- Two of these carry a 12 kg battery that slides in under an unmanned helicopter. One stands on each side, and one shape should serve both. 240 a year.
- Datum: the outer face of a flat frame plate, the middle of the plate's screw pattern, and the level at which the battery's hook rests.
- The hook reaches in to 4.5 mm from the plate, and its web stands 12.25 mm out. It runs from 181.5 mm ahead of the middle to 196.5 mm behind it. The battery's roof is 2.2 mm below the datum level.
- Threaded spacers behind the plate, 6.3 mm above the level: M3 at ±96 and ±190 mm, M4 at 124 mm toward the tail.
- Within 69 mm of the middle, gearbox screw heads stand on the plate.
- A 6 mm rubber buffer is glued underneath, 194 mm from the middle and 6.5 mm out.
- Load: 60 N each at rest, 180 N at 3 g. The hooks must find their way on by feel, in dirt and rain.

The hook needs a thin ledge that stands out from a flat plate, which is an angle: one laser-cut strip of 5052 with one bend, anodised. This alloy takes the 1.5 mm inside radius well.

The ledge is 1.5 mm thick and leaves 0.7 mm above the battery's roof. It is 12 mm wide, so it stays 0.25 mm clear of the hook's web. If the hook bears on the outer edge, 180 N acts 10.5 mm from the upright. About 234 mm of ledge under the hook is backed by upright, so the bending stress is 1,890 / 88 = 21.5 MPa.

The upright and the inner 4.5 mm of the ledge are cut away for 72 mm each side of the middle, where the gearbox screws stand. Both ends narrow by 3 mm over 15 mm and lead the hook in. Because ends and holes are symmetrical, the same rail turned round fits the other side. It is 406 mm long.

CAD program (CadQuery, mm):

```python
"""Battery rail. Reaches past both ends of the battery's hook. Its tapered ends lead the hooks in; its upright is cut away beside the gearbox.

x runs along the rail from its middle, y out from the plate's face, z up from the ledge's underside, which is 1.5 mm below the level where the hook rests.
"""

import cadquery as cq

RAIL_HALF, RAIL_NOTCH, RAIL_HOLES, RAIL_Z, RAIL_SCREW_Z = 203, 72, (96, 190), 237.7, 245.5
RAIL_W, RAIL_H, RAIL_T, RAIL_TAPER = 12, 12, 1.5, (15, 3)
LATCH_X = 124
SIDES = (-1, 1)

RAIL_BORES = [(s * x, d) for x, d in ((LATCH_X, 4.2), *[(x, 3.3) for x in RAIL_HOLES]) for s in SIDES]
RAIL_EDGE = [(-RAIL_HALF, RAIL_W - RAIL_TAPER[1]), (RAIL_TAPER[0] - RAIL_HALF, RAIL_W), (RAIL_HALF - RAIL_TAPER[0], RAIL_W), (RAIL_HALF, RAIL_W - RAIL_TAPER[1])]

rail = (
    cq.Workplane("YZ")
    .moveTo(2 * RAIL_T, 0)
    .lineTo(RAIL_W, 0)
    .lineTo(RAIL_W, RAIL_T)
    .lineTo(2 * RAIL_T, RAIL_T)
    .tangentArcPoint((RAIL_T, 2 * RAIL_T), relative=False)
    .lineTo(RAIL_T, RAIL_H)
    .lineTo(0, RAIL_H)
    .lineTo(0, 2 * RAIL_T)
    .tangentArcPoint((2 * RAIL_T, 0), relative=False)
    .close()
    .extrude(RAIL_HALF, both=True)
)
plan = cq.Workplane("XY").polyline([(RAIL_HALF, 0), *RAIL_EDGE[::-1], (-RAIL_HALF, 0)]).close().extrude(RAIL_H)
notch = cq.Workplane("XY").box(2 * RAIL_NOTCH, 3 * RAIL_T, RAIL_H, centered=(True, False, False))
rail = rail.intersect(plan).cut(notch)
for x, d in RAIL_BORES:
    rail = rail.cut(cq.Workplane("XZ").center(x, RAIL_SCREW_Z - RAIL_Z).circle(d / 2).extrude(-RAIL_T))

result = rail
```
